Each of 1,800 jaws a year carries a gripper finger and slides 6 mm radially in a greased aluminium T-slot, under 300 N of grip and a 500 N pull out of the slot. Depths count from the housing's jaw face, radii from the main axis with the jaw closed: the slot is 12 mm wide to 6.5 mm deep, then 18 mm wide to 16.5 mm, with a grease channel 12 mm wide along its floor to 17.1 mm; a driving hook 8 mm wide and 3 mm thick on a web 4 mm wide and 3.2 mm high slopes 33.7° to the axis, outward with depth, its outer face 6.6 mm from the centre of the jaw face; and a cover reaches radius 13.1 mm, from 1 mm deep to 1 mm proud. Fingers locate on 6 mm sleeves over M4 screws at radii 18 and 31 mm, and a 6 mm wide switch target, 10.4 to 16.9 mm deep, must be adjustable by about 8 mm along the jaw on an M2 screw.

Sliding and hook pressure call for a hard surface on a tough core: 16MnCr5, milled, case hardened and ground.

The neck is 11.93 mm wide, 0.07 mm less than its slot, and the wings are 17.6 mm across. Over 29 mm of length they carry the pull and keep the finger from tilting. An undercut where neck meets wing clears the grinding wheel.

The slanted T-slot gives the hook 0.03 mm at each working face. Its throat fits the web within 0.04 mm and is flared for entry.

The finger face stands 1.2 mm proud, so fingers pass 0.2 mm above the cover. Inside radius 14 mm the jaw steps down to 1.2 mm deep and slides under it. Sleeve seats are 5.98 mm for a light press.

A pocket from radius 20 to 33.5 mm holds the switch target. Its outer wall is cut 2 mm lower, so that the target can pass over it.

The model, in build123d:

```python
"""Jaw."""

import math
from build123d import *

JAW_STROKE, PISTON_STROKE = 6, 9
LEAD_IN = 0.3  # chamfer of small edges, bores and pins
PITCH = {2: 0.4, 2.5: 0.45, 3: 0.5, 4: 0.7, 5: 0.8}  # ISO metric coarse
DRILL_POINT = 118
NECK_W = 12
LIP_H = 6.5
SLOT_H = 10
SLOT_FLOOR = LIP_H + SLOT_H
WEDGE_ANGLE = math.degrees(math.atan(JAW_STROKE / PISTON_STROKE))  # to the main axis
HOOK_W, WEB_W = 8, 4
HOOK_BACK = 6.6  # pushes the jaw open
HOOK_T = 3
HOOK_BREAST = HOOK_BACK - HOOK_T  # pulls the jaw shut
HOOK_GAP = 3.2
HOOK_PLAY = 0.03  # on the back and on the breast
WEB_PLAY = 0.04  # each web is guided in its jaw's throat: when one jaw meets the work first, the other two brace the wedge
THROAT_FLARE, THROAT_LEAD = 0.5, 1.5  # lead-in for the web, across and along
HOOK_CLEAR = 0.2  # on the faces that bear nothing
HOOK_RUN_OUT = 0.4  # beside the hook, room for the corner of the wheel that grinds the jaw's slot
JAW_TIP, JAW_END = 6, 35
JAW_PROUD = 1.2  # a finger passes 0.2 over the centre cover
JAW_STEP_R, JAW_STEP = 14, 1.2
JAW_PLAY = 0.07  # across the neck and over the wings; 0.045 is left after anodising, so that any jaw runs in any slot milled to 0.02
WING_W = 17.6
UNDERCUT_W, UNDERCUT, UNDERCUT_SILL = 1, 0.3, 0.1  # run-out for the grinding wheel, where the neck meets a wing
FINGER_R, FINGER_PITCH = 18, 13
FINGER_HOLES = (FINGER_R, FINGER_R + FINGER_PITCH)
FINGER_THREAD, FINGER_TAP = 4, 8.3  # depth
SLEEVE_SEAT_D, SLEEVE_SEAT = 5.98, 2.5
CAM_POCKET = (20, 33.5)
CAM_POCKET_W, CAM_POCKET_Z, CAM_POCKET_R = 8, 10.3, 2.2
CAM_RELIEF = 2  # the flag passes over the end wall, which stays out of the switch's range
CAM_AXIS_Z = 12
CAM_SCREW, CAM_PILOT = (2, 16), 1.6  # its tip runs in the pocket's inner wall
FLAT_HEAD = {2: (3.8, 1.3, 2.2), 2.5: (4.7, 1.5, 2.7), 3: (6, 2, 3.4)}
HEAD_RIM = 0.2  # the head's plain edge, above its cone
HEAD_SINK = 0.05  # under a flush face


def polar(radius, angle):
    return radius * math.cos(math.radians(angle)), radius * math.sin(math.radians(angle))


def tan(angle):
    return math.tan(math.radians(angle))


def tap_drill(thread):
    return round(thread - PITCH[thread], 2)


def drill_depth(thread, depth):
    """Depth of the tap drill's full diameter under a blind thread."""
    return depth + 1.75 * PITCH[thread]


def point_length(d):
    return d / 2 / tan(DRILL_POINT / 2)


def sink_d(thread, sunk=HEAD_SINK):
    """Mouth of the countersink in which a screw's head lies that far under the face."""
    return FLAT_HEAD[thread][0] + 2 * (sunk + HEAD_RIM)


def bored(*steps, mouth=0.0, point=False):
    """What a hole takes away, along +z from its mouth; steps are (diameter, depth)."""
    first = steps[0][0] / 2
    outline, top = [(0, 0), (first + mouth, 0)], mouth
    for d, depth in steps:
        outline += [(d / 2, top), (d / 2, depth)]
        top = depth
    outline.append((0, top + point * point_length(steps[-1][0])))
    section = Wire.make_polygon([(r, 0, z) for r, z in dict.fromkeys(outline)])
    return Solid.revolve(Face(section), 360, Axis.Z)


def countersunk(thread, through, sunk=HEAD_SINK):
    clear = FLAT_HEAD[thread][2]
    return bored((clear, through), mouth=(sink_d(thread, sunk) - clear) / 2)


def facing_axis(radius, angle, z, across=0):
    """Mouth of a hole that points at the main axis, or passes it by `across`."""
    return Rot(0, 0, angle) * Pos(radius, across, z) * Rot(0, -90, 0)


def slant(distance):
    """A face of the wedge hook: x runs down the slope toward the piston, z points away from the main axis."""
    normal = Vector(polar(1, WEDGE_ANGLE)[0], 0, -polar(1, WEDGE_ANGLE)[1])
    return Plane(origin=normal * distance, x_dir=(-normal.Z, 0, normal.X), z_dir=normal)


def throat_flank():
    """One flank of the throat in the jaw's slanted slot, along the slope and across, from its flared mouth on."""
    sine, cosine = polar(1, WEDGE_ANGLE)[::-1]
    tip, half = (JAW_TIP - (HOOK_BREAST - HOOK_PLAY) * cosine) / sine, (WEB_W + WEB_PLAY) / 2
    return [(tip - THROAT_LEAD, half + 2 * THROAT_FLARE), (tip + THROAT_LEAD, half), (JAW_END, half)]


def cam_pocket_outline():
    with BuildSketch() as outline:
        with Locations((sum(CAM_POCKET) / 2, 0)):
            RectangleRounded(CAM_POCKET[1] - CAM_POCKET[0], CAM_POCKET_W, CAM_POCKET_R)
    return outline.sketch


cam_pocket = cam_pocket_outline()
neck, wing_top, sole = NECK_W - JAW_PLAY, LIP_H + JAW_PLAY / 2, SLOT_FLOOR - JAW_PLAY / 2
with BuildPart() as jaw:
    with BuildSketch(Plane.YZ.offset(JAW_TIP)):
        with Locations((0, sole)):
            Rectangle(neck, sole + JAW_PROUD, align=(Align.CENTER, Align.MAX))
            Rectangle(WING_W, sole - wing_top, align=(Align.CENTER, Align.MAX))
    extrude(amount=JAW_END - JAW_TIP)
    # The inner end steps down under the centre cover
    with Locations((JAW_STEP_R, 0, JAW_STEP)):
        Box(JAW_STEP_R, WING_W, LIP_H, align=(Align.MAX, Align.CENTER, Align.MAX), mode=Mode.SUBTRACT)
    chamfer(jaw.edges().group_by(Axis.Z)[0], LEAD_IN)
    wing_edges = jaw.edges().filter_by(Axis.X).filter_by(lambda e: abs(e.center().Y) > NECK_W / 2)
    chamfer([*wing_edges, jaw.edges().group_by(Axis.Z)[-1].sort_by(Axis.X)[-1]], LEAD_IN)
    with BuildSketch(Plane.YZ), Locations((0, wing_top - UNDERCUT_SILL - UNDERCUT_W / 2)):
        Rectangle(WING_W, UNDERCUT_W)
        Rectangle(neck - 2 * UNDERCUT, UNDERCUT_W, mode=Mode.SUBTRACT)
    extrude(amount=JAW_END, mode=Mode.SUBTRACT)
    # Slanted T-slot for the hook, with a chamfer under each lip
    with BuildSketch(slant(HOOK_BREAST - HOOK_GAP + HOOK_CLEAR)):
        Rectangle(2 * JAW_END, 2 * WING_W)
    extrude(amount=-JAW_END, mode=Mode.SUBTRACT)
    roof = slant(HOOK_BREAST - HOOK_PLAY)
    with BuildSketch(Plane(roof.origin, x_dir=roof.y_dir, z_dir=roof.x_dir)):
        Rectangle(HOOK_W + 2 * HOOK_RUN_OUT, HOOK_T + 2 * HOOK_PLAY, align=(Align.CENTER, Align.MIN))
        Trapezoid(WEB_W + WEB_PLAY + 2 * LEAD_IN, LEAD_IN, 45, rotation=180, align=(Align.CENTER, Align.MIN))
    extrude(amount=JAW_END, mode=Mode.SUBTRACT)
    with BuildSketch(slant(HOOK_BACK)):
        Polygon(*[(u, -v) for u, v in throat_flank()], *throat_flank()[::-1], align=None)
    extrude(amount=-JAW_END, mode=Mode.SUBTRACT)
    # Finger face: two sleeve seats over M4 threads
    with Locations(*[(r, 0, -JAW_PROUD) for r in FINGER_HOLES]):
        steps = (SLEEVE_SEAT_D, SLEEVE_SEAT), (FINGER_THREAD, FINGER_TAP), (tap_drill(FINGER_THREAD), drill_depth(FINGER_THREAD, FINGER_TAP))
        add(bored(*steps, mouth=LEAD_IN, point=True), mode=Mode.SUBTRACT)
    # Pocket of the switch cam, and the seat of its adjusting screw
    extrude(Pos(0, 0, CAM_POCKET_Z) * cam_pocket, SLOT_H, mode=Mode.SUBTRACT)
    with Locations((sum(CAM_POCKET) / 2, 0, SLOT_FLOOR - CAM_RELIEF)):
        Box(JAW_END, CAM_POCKET_W, SLOT_H, align=(Align.MIN, Align.CENTER, Align.MIN), mode=Mode.SUBTRACT)
    with Locations(facing_axis(JAW_END, 0, CAM_AXIS_Z)):
        add(countersunk(CAM_SCREW[0], JAW_END - CAM_POCKET[0]), mode=Mode.SUBTRACT)
        add(bored((FLAT_HEAD[CAM_SCREW[0]][2], JAW_END - CAM_POCKET[0] + CAM_PILOT), point=True), mode=Mode.SUBTRACT)

result = jaw.part
```
